This transformer feeds the Ethernet-power output of a mains supply.

- Primary: a resonant half bridge on a 390 V bus, so 195 V across the winding.
- Secondary: 54 V at 14.5 A, centre-tapped for two rectifiers.
- Insulation between the two: reinforced, for mains. The board keeps 7.5 mm between their copper.
- Room on the board: 40 across, 42 along, 32 high. Primary copper arrives at one end of the length, secondary copper at the other.
- The board is 1.6 thick, with plated holes of 2.4 mm.
- Fan air passes over it; aim for 10 W of loss or less.
- Wound by a supplier, 100,000 a year.

The voltages set the turns: 195 / 54 = 3.6, which 18 : 5 gives exactly, with a second 5 turns for the centre tap. The supplier is asked for 126 µH, 21 µH of leakage for the resonance, and 9 W of loss.

A ferrite frame 35 wide and 26 long surrounds the winding. Its top is 29 mm above the board, under the 32 mm limit. The frame is open at both ends, so air reaches the winding.

The base carries two primary pins at one end and three secondary pins at the other. The rows are 37 mm apart, which leaves the board ample room for its 7.5 mm gap. The core, however, lies between them. With both rows 16 mm from the core's middle, a pin's shoulder would be only 1.5 mm from the core at either end. Mains could then reach the output by way of the core over some 3 mm, less than half of the 7.5 mm, and no insulation inside the winding would stop that. So the core counts as secondary, and the primary row stands 22 mm from the core's middle, which puts its pins 7.5 mm from the core. The secondary row can't stand further out instead, as the output heat sink is 1.5 mm beyond its end of the base. That row is 15 mm from the core's middle, so the base is 41 mm long and fits the 42 mm. An earthed board screw stands beside the primary row, so the pin on that side is at x = -3, which leaves 6.5 mm to the screw's head; at x = -7.5 it would be 2 mm. The primary is wound in triple-insulated litz wire, which gives it reinforced insulation from both the secondary and the core as far as the pins. The board's designer is asked to move the holes with the pins: the primary row out by 6 mm, its hole beside the screw also 4.5 mm away from the screw, and the secondary row in by 1 mm. All primary copper on the board has to keep 7.5 mm from the core, too. Pins of 2.2 mm fit the 2.4 mm holes and carry the 14.5 A.

CAD program (CadQuery, mm):

```python
"""Transformer. Ferrite frame round a winding, on a pinned base."""

import cadquery as cq

BOARD_T = 1.6
POE_CORE, POE_PINS = (35, 26, 29), [(7.5, -22), (-3, -22), (-8.5, 15), (0, 15), (8.5, 15)]  # the core counts as secondary; the two primary pins keep 7.5 from it
UP = (True, True, False)


def leads(pins, d, rise):
    """Round leads through the board, with a shoulder that stands on it."""
    pin = cq.Workplane("XY").pushPoints(pins).circle(d / 2).extrude(-(BOARD_T + 1.2))
    shoulder = cq.Workplane("XY").pushPoints(pins).circle(d / 2 + 0.4).extrude(rise)
    return pin.union(shoulder)


core = POE_CORE
pins = POE_PINS
lead = 2.2

(w, l, h), leg, (x, y) = core, core[0] / 9, (max(p[k] for p in pins) + 2 for k in (0, 1))
y0 = min(p[1] for p in pins) - 2  # the base reaches further out at the primary end

window_h = h - 2 - 2 * leg
window = cq.Workplane("XY", origin=(0, 0, 2 + leg)).box(w - 2 * leg, l, window_h, centered=UP)
winding = cq.Workplane("XY", origin=(0, 0, 2 + leg)).circle(w / 2 - leg - 0.5).extrude(window_h)
base = cq.Workplane("XY", origin=(0, (y0 + y) / 2, 1)).box(2 * x, y - y0, 2, centered=UP)

transformer = (
    cq.Workplane("XY", origin=(0, 0, 2))
    .box(w, l, h - 2, centered=UP)
    .cut(window)
    .union(winding)
    .union(base)
    .union(leads(pins, lead, 1))
)

result = transformer
```
